- Houses the air valves of a load manipulator, on the back of its turning head. Keeps out carton dust; opened for setting and service.
- Datum: centre of its back, x right, y up, z out, mm.
- Behind it: a 6 mm steel wall, tapped M6 at (±110, -158) and (±110, 128).
- Eight valves, each on two M6 screws into that wall, 36 apart in x, centred at (-134, -45), (-32, -45), (-12, 75), (54, 75), (44, -30), (118, -30), (-134, 75), (-25, -138). Bodies 52 wide, 64 high.
- Tubes pass the wall in 36 mm holes at (-85, -132), (32, -104), (85, -132), (132, -132), (115, 95), (-70, 85), and loop out to z 180.
- Underneath, reachable when shut: a shut-off valve for a 22 mm panel hole at x -165, z 148, and a 20 hole for a tube at x 0, z 146.
- 40 a year.

The valves' screws pass through the back into the steel wall, so the box carries almost nothing but itself. Sheet of 1.5 mm is enough, and DC01 folds and paints well.

I make it a tray from one blank: the back, with four sides folded up and relieved corners. It is 380 wide and 350 high, which surrounds the valves and tube holes. The sides are 190 deep, so the tube loops clear the door.

Neighbouring sides stop 2 short of each other both ways, so that they fold freely. That leaves a slit 2.8 wide up each of the four corners, with a notch 3.5 square through the back at its foot, and both would let in dust. So a bead of sealant 6 wide is laid after painting along the inside of each corner, over the full 190 and over the notch. It laps each side by 2.

All holes are cut in the flat. The valve and mounting holes are 6.6, the tube holes match the wall's 36 so that one grommet lines both sheets, and the bottom side has a 22.5 hole for the shut-off and a 20 for the tube.

The door slips over the sides. Sheet this thin holds no thread, so each of the two upright sides has two 7 mm holes for M5 rivet nuts, 14 from the front edge.

At 40 a year, laser and press brake need no tooling of their own.

The part in OpenSCAD (millimetres):

```openscad
// Cabinet.

$fn = 96;

CLEAR_6 = 6.6;
RIVET_NUT_HOLE = 7;
CABINET_W = 380;
CABINET_H = 350;
CABINET_DEEP = 190;
CABINET_T = 1.5;
DOOR_SCREW_Y = 110;
DOOR_SCREW_Z = CABINET_DEEP - 14;
SHUT_OFF_X = 25 - CABINET_W / 2;
SHUT_OFF_Z = CABINET_DEEP - 42;
CABINET_HOLES = [for (x = [-110, 110], y = [-158, 128]) [x, y]];
VALVE_SPAN = 36;
VALVES = [
    [-134, -45],   // filter
    [-32, -45],    // check
    [-12, 75],     // empty
    [54, 75],      // drag
    [44, -30],     // load
    [118, -30],    // relay
    [-134, 75],    // guard
    [-25, -138],   // brake
];
CABINET_WAYS = [
    [-85, -132],   // feed
    [32, -104],    // tank
    [85, -132],    // lower
    [132, -132],   // brake
    [115, 95],     // upper
    [-70, 85],     // arm
];
REAR_BRAKE_WAY = 146;
WAY_D = 36;
SMALL_WAY_D = 20;
SIDES = [-1, 1];
eps = 0.01;

valve_holes = [for (p = VALVES, s = SIDES) p + [s * VALVE_SPAN / 2, 0]];

// A rectangle standing on y = 0, its two lower corners rounded.
module trough(w, deep, r) {
    hull() {
        for (s = SIDES)
            translate([s * (w / 2 - r), r])
                circle(r);
        translate([-w / 2, deep - 1])
            square([w, 1]);
    }
}

// The edge of a bent sheet: r is the inside radius.
module folded(w, deep, t, r) {
    difference() {
        trough(w, deep, r + t);
        translate([0, t])
            trough(w - 2 * t, deep, r);
    }
}

// Holes right through, or so deep under each place.
module drill(d, places = [[0, 0]], depth = 0) {
    for (p = places)
        translate([p[0], p[1], depth > 0 ? -depth : -2000])
            cylinder(d = d, h = depth > 0 ? depth + eps : 4000);
}

// A sheet with four sides folded up, and relieved corners.
module tray(w, h, deep, t) {
    rotate([90, 0, 0])
        linear_extrude(h - 4 * t - 1, center = true)
            folded(w, deep, t, t);
    rotate([90, 0, 90])
        linear_extrude(w - 4 * t - 1, center = true)
            folded(h, deep, t, t);
}

difference() {
    tray(CABINET_W, CABINET_H, CABINET_DEEP, CABINET_T);  // its corners are sealed inside after painting
    drill(CLEAR_6, concat(CABINET_HOLES, valve_holes));
    drill(WAY_D, CABINET_WAYS);
    translate([SHUT_OFF_X, -CABINET_H / 2, SHUT_OFF_Z])
        rotate([90, 0, 0])
            drill(22.5, depth = 5);
    translate([0, -CABINET_H / 2, REAR_BRAKE_WAY])
        rotate([90, 0, 0])
            drill(SMALL_WAY_D, depth = 5);
    for (s = SIDES)
        translate([0, s * DOOR_SCREW_Y, DOOR_SCREW_Z])
            rotate([0, 90, 0])
                drill(RIVET_NUT_HOLE);
}
```
